- Backs a flat leg strut where it enters a plastic fitting, and gives its screws something to pull on.
- Strut end: 26 mm wide, 2.5 mm thick, with two holes for M4 on its centre line, 7.5 and 24.5 mm from the end.
- The fitting's channel is 26.3 mm wide at its narrowest and at least 32 mm long. The strut lies on its floor; 4.5 mm of depth is left behind the strut.
- M4 × 10 countersunk screws come from the front and have used 5.5 mm when they leave the strut.
- The joint sees up to 18 N m in the strut's plane, shared with the channel's sides.
- Undone and refitted in service.
- Worn outdoors, sweat and dust.
- Four per product: 12,000 a year.

With 12,000 a year and one simple shape, this is a small polyamide moulding, the same for every strut end.

It fills the space it is given: 26 × 32 mm and 4.5 mm thick. The back then lies flush with the fitting, and the screws end flush too, since 10 − 5.5 = 4.5 mm.

Screws that come out in service shouldn't cut their own thread in plastic, so two cored holes, 17 mm apart, take flanged M4 heat-set inserts. They go in from the back. Tightening a screw pulls the insert's flange into its recess; with the flange at the front, only the knurl would hold the plate.

Two grooves on the strut's side, 4.5 mm wide and 2 mm deep, run beside the holes. They thin the thick block, so it sinks less as it cools, and leave flat lands along the middle and the edges to press on the strut.

CAD program (CadQuery, mm):

```python
"""Clamp plate."""

import cadquery as cq

DRAFT = 1
SLIP_PLAY = 0.1
M4 = 4
M4_INSERT = (M4, 5.6, 6.3, 7.2, 0.8, 4.5)
STRUT_W = 26
PLATE_CORNER = 1
STRUT_SCREW_PITCH, STRUT_SCREW_EDGE = 17, 7.5
GRIP = STRUT_SCREW_PITCH + 2 * STRUT_SCREW_EDGE
CLAMP_PLATE_T = 4.5
PLATE_GROOVE_PITCH, PLATE_GROOVE_W, PLATE_GROOVE_L, PLATE_GROOVE_DEPTH = 16, 4.5, 27, 2

_, hole, _, flange, flange_t, _ = M4_INSERT

outline = cq.Sketch().rect(STRUT_W, GRIP).vertices().fillet(PLATE_CORNER)

plate = (
    cq.Workplane("XY")
    .placeSketch(outline)
    .extrude(CLAMP_PLATE_T, taper=DRAFT)
    .faces(">Z")
    .workplane(origin=(0, 0, 0))
    .rarray(PLATE_GROOVE_PITCH, 1, 2, 1)
    .slot2D(PLATE_GROOVE_L, PLATE_GROOVE_W, 90)
    .cutBlind(-PLATE_GROOVE_DEPTH, taper=DRAFT)
    # the inserts go in from the back: the screws draw their flanges home
    .faces("<Z")
    .workplane(origin=(0, 0, 0))
    .rarray(1, STRUT_SCREW_PITCH, 1, 2)
    .cboreHole(hole, flange + SLIP_PLAY, flange_t)
)

result = plate
```
